Torque enters a toy car's mecanum wheel through this inner half, which also holds the inner ends of nine roller pins. From the wheel's centre, z toward the car, a driver 7.2 mm over its flats tapers from its 8.6 mm collar at z = 12.3 to 7.0 at z = 1.6, where the shaft inside it ends too and takes an M2.5 screw through the wheel's centre; the first 2 mm pin, 40 mm long, crosses (31.2, 0, 0) and leans 45 degrees toward -y, the rest follow every 40 degrees, and their rollers are 34 mm long. The outer half meets it at z = 0 with three 4.4 mm spigots, 1.2 high, at radius 16.5, every 120 degrees from +x, for 2.3 mm screws 8 mm long; the axle's end, 12.4 mm thick, reaches in to z = 17, and the floor runs at radius 39. The motor gives 57 N mm, a dead stop an estimated 2.3 N m; 400,000 are needed a year, and loose rollers must stay put until the wheel is closed.

The driver's hexagon enters a tapered socket in an 11.6 mm hub, which ends at z = 12, 0.3 mm clear of the driver's collar. Over nearly 10 mm of depth even 2.3 N m presses the flats with under 20 MPa on average, so moulded ABS can do without a metal insert. A wide mouth helps the wheel find its driver.

Rollers are laid in here first. The pin pockets are 1.95 mm wide and pinch the 2 mm pins, so the set stays standing until the outer half is on. Tapered mouths lead the pins in, and faces square to the pins, 0.2 mm from the rollers' ends, take their thrust.

The screws sink in 5.1 mm wells down to z = 3, which leaves 5 mm of screw beyond the joint. Recesses of 4.55 mm take its spigots. Ribs tie the wells to the hub and carry the torque outward. The lugs end at radius 37.1, clear of the floor.

The model, in CadQuery:

```python
"""Inner carrier mirrored."""

from math import acos, atan2, cos, degrees, dist, hypot, radians, sin
import cadquery as cq

WALL, DRAFT, BORE_DRAFT = 1.6, 1, 0.6  # mouldings
CLEAR = 2.6
WELL = 4.9
SPIGOT_D, SPIGOT_H, PRESS, PLAY = 4.4, 1.2, 0.05, 0.1  # PRESS: the pockets' pinch on a pin
WHEEL_R = 39
ROLLERS, ROLLER_SLANT, ROLLER_D = 9, 45, 15.6
ROLLER_CIRCLE = WHEEL_R - ROLLER_D / 2
CORE_L = 34
PIN_D, PIN_POINT, ROLLER_PIN_L, PIN_END_PLAY, PIN_LEAD_IN = 2, 0.2, 40, 0.1, 0.4
END_PLAY = 0.2
FACE_Z, CROWN_T, LUG_R, LUG_AT = 18.4, 2.2, 3.2, 13.2
CREASE, SHOULDER, KNEE, VALLEY = (24, 44), (33.8, 20), (32.3, 35), (31.8, 55)  # corners of the facets: radius, angle
KNEE_DROP = 4.5
DIMPLE, DIMPLE_DEPTH = [(24.8, 35), (30.8, 21.5), (25.4, 13)], 0.7
DRUM_R, DRUM_FOOT_R = 22.2, 20.8
WHEEL_SCREWS, WHEEL_SCREW_R, WHEEL_SCREW_SEAT = 3, 16.5, 3
HEX_AF, HUB_H = 7, 12
WHEEL_CLEAR = 2.8


def polar(r, angle, about=(0, 0)):
    return about[0] + r * cos(radians(angle)), about[1] + r * sin(radians(angle))


def belt(*circles):
    """The outline stretched counter-clockwise round circles (x, y, r); r = 0 is a corner."""
    spans = list(zip(circles, [*circles[1:], circles[0]]))
    ways = [degrees(atan2(b[1] - a[1], b[0] - a[0]) - acos((a[2] - b[2]) / dist(a[:2], b[:2]))) for a, b in spans]
    outline = cq.Workplane().moveTo(*polar(circles[0][2], ways[-1], circles[0]))
    for (a, b), way, before in zip(spans, ways, [ways[-1], *ways]):
        if a[2]:
            middle = before + (way - before) % 360 / 2
            outline = outline.threePointArc(polar(a[2], middle, a), polar(a[2], way, a))
        outline = outline.lineTo(*polar(b[2], way, b))
    return outline.close()


def drafted(outline, z0, z1, draft=DRAFT):
    """The outline at z0, extruded to z1 and narrowing on its way."""
    part = outline.extrude(abs(z1 - z0), taper=draft)
    if z1 < z0:
        part = part.mirror("XY")
    return part.translate((0, 0, z0))


def around(part, count):
    """Copies of the part, evenly turned about z."""
    return cq.Workplane().newObject(
        [part.val().rotate(cq.Vector(0, 0, 0), cq.Vector(0, 0, 1), k * 360 / count) for k in range(count)]
    )


def facets(top):
    """A disc whose face, at height top, is notched into nine slanted teeth."""
    crease, shoulder, valley = (cq.Vector(*polar(*p), top) for p in (CREASE, SHOULDER, VALLEY))
    knee = cq.Vector(*polar(*KNEE), top - KNEE_DROP)
    keel = knee - crease
    start = knee - keel * 1.5
    vee = cq.Wire.makePolygon([start, start + (shoulder - knee) * 3, start + (valley - knee) * 3], close=True)
    notch = cq.Workplane(obj=cq.Solid.extrudeLinear(vee, [], keel * 3.6))
    return cq.Workplane(origin=(0, 0, -1)).circle(WHEEL_R).extrude(top + 1).cut(around(notch, ROLLERS))


def hexagon(across_flats, z=0):
    return cq.Workplane(origin=(0, 0, z)).polyline(
        [polar(across_flats / 2 / cos(radians(30)), 60 * k) for k in range(6)]
    ).close()


# The toothed ring with its pin pockets, and the drum
pitch, lug = 360 / ROLLERS, (ROLLER_CIRCLE, LUG_AT)
lug_r, lug_angle = hypot(*lug), degrees(atan2(lug[1], lug[0]))
star = [
    (*polar(r, angle + k * pitch), size)
    for k in range(ROLLERS)
    for r, angle, size in ((lug_r, lug_angle, LUG_R), (*KNEE, 0), (*VALLEY, 0))
]
seat, tip, face = (PIN_D + PLAY) / 2, ROLLER_PIN_L / 2 + PIN_END_PLAY, CORE_L / 2 + END_PLAY
slant_sin, slant_cos = sin(radians(ROLLER_SLANT)), cos(radians(ROLLER_SLANT))

# the face that the roller's end runs on
roller_end = cq.Plane(
    origin=(ROLLER_CIRCLE, face * slant_sin, face * slant_cos),
    xDir=(1, 0, 0),
    normal=(0, slant_sin, slant_cos),
)
thrust = (
    drafted(cq.Workplane().moveTo(*lug).circle(LUG_R - 0.2), FACE_Z, 0)
    .intersect(facets(FACE_Z - CROWN_T / 2))
    .intersect(cq.Workplane(roller_end).rect(80, 80).extrude(40))
)

corners = [
    polar(across, 90 + ROLLER_SLANT, polar(along, ROLLER_SLANT))
    for along, across in ((CORE_L / 2, seat), (tip, seat), (tip, PIN_POINT - PIN_D / 2))
]
side_view = [*corners, (corners[2][0] + 0.1, 5), (corners[0][0], 5)]  # the upright wall bears on the pin's point, and keeps the pin on its seat
half = (PIN_D - PRESS) / 2  # these pockets pinch the pins, so that the rollers stand until the outer carrier is on
pocket = (
    cq.Workplane("YZ")
    .polyline(side_view)
    .close()
    .extrude(WHEEL_R)
    .intersect(
        drafted(
            cq.Workplane().moveTo(ROLLER_CIRCLE, WHEEL_R / 2).rect(2 * half + 0.2, WHEEL_R),
            4,
            FACE_Z,
            BORE_DRAFT,
        )
    )
)
funnel = [
    (half + 2 * PIN_LEAD_IN, face - PIN_LEAD_IN),
    (half - 0.1, face + PIN_LEAD_IN + 0.1),
    (-half + 0.1, face + PIN_LEAD_IN + 0.1),
    (-half - 2 * PIN_LEAD_IN, face - PIN_LEAD_IN),
]
roller_side = cq.Plane(origin=(ROLLER_CIRCLE, 0, 0), xDir=(1, 0, 0), normal=(0, -slant_cos, slant_sin))
lead_in = (
    cq.Workplane(roller_side)
    .workplane(offset=seat)
    .polyline(funnel)
    .close()
    .extrude(-(seat + 2 * LUG_R))
)

dimple_corners = [polar(*c) for c in reversed(DIMPLE)]
dimple_outline = cq.Sketch().polygon([*dimple_corners, dimple_corners[0]]).vertices().fillet(0.5)
dimple = drafted(cq.Workplane().placeSketch(dimple_outline), FACE_Z, FACE_Z - DIMPLE_DEPTH, 25)

drum = (
    cq.Workplane("XZ")
    .polyline([(0, 0), (DRUM_FOOT_R, 0), (DRUM_R, FACE_Z - CROWN_T), (DRUM_R, FACE_Z), (0, FACE_Z)])
    .close()
    .revolve(360, (0, 0, 0), (0, 1, 0))
)
hollow = (
    cq.Workplane("XZ")
    .polyline([
        (0, WALL),
        (DRUM_FOOT_R - WALL, WALL),
        (DRUM_R - WALL, FACE_Z - 0.4),
        (DRUM_R - WALL + 0.4, FACE_Z),
        (0, FACE_Z),
    ])
    .close()
    .revolve(360, (0, 0, 0), (0, 1, 0))
)

crown = (
    drafted(belt(*star), FACE_Z + 1, 0)
    .intersect(facets(FACE_Z))
    .cut(facets(FACE_Z - CROWN_T))
    .union(around(thrust, ROLLERS))
    .cut(around(pocket, ROLLERS))  # open toward the other carrier, which traps the pin
    .cut(around(lead_in, ROLLERS))
    .cut(around(dimple, ROLLERS))
    .union(drum)
    .cut(hollow)
)

hub = drafted(cq.Workplane().circle(5.8), WALL, HUB_H)
hex_hole = drafted(hexagon(HEX_AF + 0.3), HUB_H, WALL, BORE_DRAFT)  # 7 mm wheel hex
hex_lead_in = (
    hexagon(HEX_AF + 0.2, HUB_H - 0.5)
    .add(hexagon(HEX_AF + 1.2, HUB_H).ctx.pendingWires)
    .toPending()
    .loft(ruled=True)
    if False
    else cq.Workplane(
        obj=cq.Solid.makeLoft(
            [hexagon(HEX_AF + 0.2, HUB_H - 0.5).val(), hexagon(HEX_AF + 1.2, HUB_H).val()], True
        )
    )
)

rib = drafted(cq.Workplane().moveTo((5 + WHEEL_SCREW_R) / 2, 0).rect(WHEEL_SCREW_R - 5, 1.4), WALL, 8)
boss = drafted(belt((WHEEL_SCREW_R, 0, 4.1), (DRUM_FOOT_R - 3.5, 0, 3.4)), WALL, HUB_H)
well = drafted(
    cq.Workplane().moveTo(WHEEL_SCREW_R, 0).circle((WELL + 0.2) / 2), HUB_H, WHEEL_SCREW_SEAT, BORE_DRAFT
)
spigot_hole = cq.Workplane().moveTo(WHEEL_SCREW_R, 0).circle((SPIGOT_D + 0.15) / 2).extrude(SPIGOT_H)
screw_hole = cq.Workplane().moveTo(WHEEL_SCREW_R, 0).circle(CLEAR / 2).extrude(WHEEL_SCREW_SEAT)

result = (
    crown.union(hub)
    .cut(hex_hole)
    .cut(hex_lead_in)
    .union(around(rib, WHEEL_SCREWS))
    .union(around(boss, WHEEL_SCREWS))
    .cut(around(well, WHEEL_SCREWS))
    .cut(around(spigot_hole, WHEEL_SCREWS))
    .cut(around(screw_hole, WHEEL_SCREWS))
    .cut(cq.Workplane().circle(WHEEL_CLEAR / 2).extrude(WALL))
    .mirror("XZ")
)
```
